In the right lower leg of a gait trainer this plate faces the user. It holds the knee's end stop and a bracket for the shin pads. Positions are from the knee axis, down the shank's centre line unless stated.

- Its outer partner plate is 20 mm away. Two M6 screws come through from there, 200 and 245 mm down, and must find their hold in this plate. They reach up to 13 mm into it. From 82 mm down, a 19.8 mm thick bar slides in the gap between the plates. It is slotted for these screws; nothing else may stand out into its way.
- Knee: a 20 mm pin in a bought bush, 23 mm outside, with a 30 × 1.5 mm flange on the user's side. A fixed steel knee plate lies 15 mm from this plate's far face.
- End stop: an 8 mm pin, 36 mm down, stands out into a slot of that knee plate. The knee drive can press it with 77 N m, or 2,140 N.
- Drive pin: 10 mm, 23.5 mm behind and 66 mm down, 1,650 N.
- Pad bracket: M8 screws, 95 and 160 mm down, each with about 1 kN across and up to 0.4 kN of pull.

Yearly need: 100.

Every hole in this plate runs right through, and its one recess opens to the user's side, so I mill, ream and tap it from that side only. The material is 6061, light enough for a part that swings.

The thickness is 14 mm of the 15 mm available. That gives the M6 screws 13 mm of thread and the M8 screws over 11 mm, so no nuts are needed in the gap where the sliding bar runs.

The stop pin is pressed into a bore reamed just under 8 mm. About 12 mm of it sits in the plate, so 2,140 N means an average of some 21 MPa on the bore.

The bush's flange lies in a 1 mm recess and stands 0.5 mm proud, to run on the knee plate. A lobe at the back surrounds the drive pin's bore with at least 10 mm of metal. Below it the plate is a plain 54 mm bar that ends 262 mm down.

CAD program (OpenSCAD, mm):

```openscad
// Right inner shank plate.

$fn = 96;

LEAD_IN = 0.5;  // chamfer of the bearing seats
DOWEL_8 = 7.97;
STOP_R = 36;
ROD_LEVER = [23.5, -66];
KNEE_BUSH_D = 23;
SHANK_W = 54;
SHANK_IN = 10;
SHANK_OUT = 24;
SHANK_END = -262;
GUIDES = [-200, -245];
PAD_SCREWS = [-95, -160];
eps = 0.01;

function unit(v) = v / norm(v);

// The points of an arc that rounds a corner between its neighbours.
function fillet(before, corner, after, radius, steps = 16) =
    let (
        a = unit(before - corner),
        b = unit(after - corner),
        half = acos(a * b) / 2,
        centre = corner + unit(a + b) * radius / sin(half),
        start = corner + a * radius / tan(half) - centre,
        from = atan2(start[1], start[0]),
        turn = sign(a[1] * b[0] - a[0] * b[1]) * (180 - 2 * half)
    )
    [for (i = [0 : steps])
        let (t = from + turn * i / steps)
        centre + radius * [cos(t), sin(t)]];

module holes(spots, d) {
    for (spot = spots) translate(spot) circle(d = d);
}

// The plate's outline in (x, z), with the push rod's lever.
module shank_outline() {
    r = SHANK_W / 2;
    x = ROD_LEVER[0];
    z = ROD_LEVER[1];
    low = [r, z - 28];
    tip = [x + 17, z - 2];
    high = [r, z + 36];

    hull() {
        circle(r);
        for (side = [-1, 1])
            translate([side * (r - 8), SHANK_END + 8]) circle(8);
    }
    polygon(concat(
        [[0, z]],
        fillet([r, SHANK_END], low, tip, 20),
        fillet(low, tip, high, 18),
        fillet(tip, high, [r, 0], 30)
    ));
}

// The seat of a flanged bush, open at both faces of the plate.
module bush_seat() {
    r = KNEE_BUSH_D / 2;
    mouth = SHANK_OUT - 1;
    rotate_extrude()
        polygon([
            [0, SHANK_IN - eps],
            [r, SHANK_IN - eps],
            [r, mouth - LEAD_IN],
            [r + LEAD_IN, mouth],
            [31 / 2, mouth],
            [31 / 2, SHANK_OUT + eps],
            [0, SHANK_OUT + eps]
        ]);
}

rotate([90, 0, 0])
    difference() {
        translate([0, 0, SHANK_IN])
            linear_extrude(SHANK_OUT - SHANK_IN)
                difference() {
                    shank_outline();
                    holes([ROD_LEVER], 10);
                    holes([[0, -STOP_R]], DOWEL_8);
                    holes([for (z = PAD_SCREWS) [0, z]], 8);
                    holes([for (z = GUIDES) [0, z]], 6);
                }
        bush_seat();
    }
```
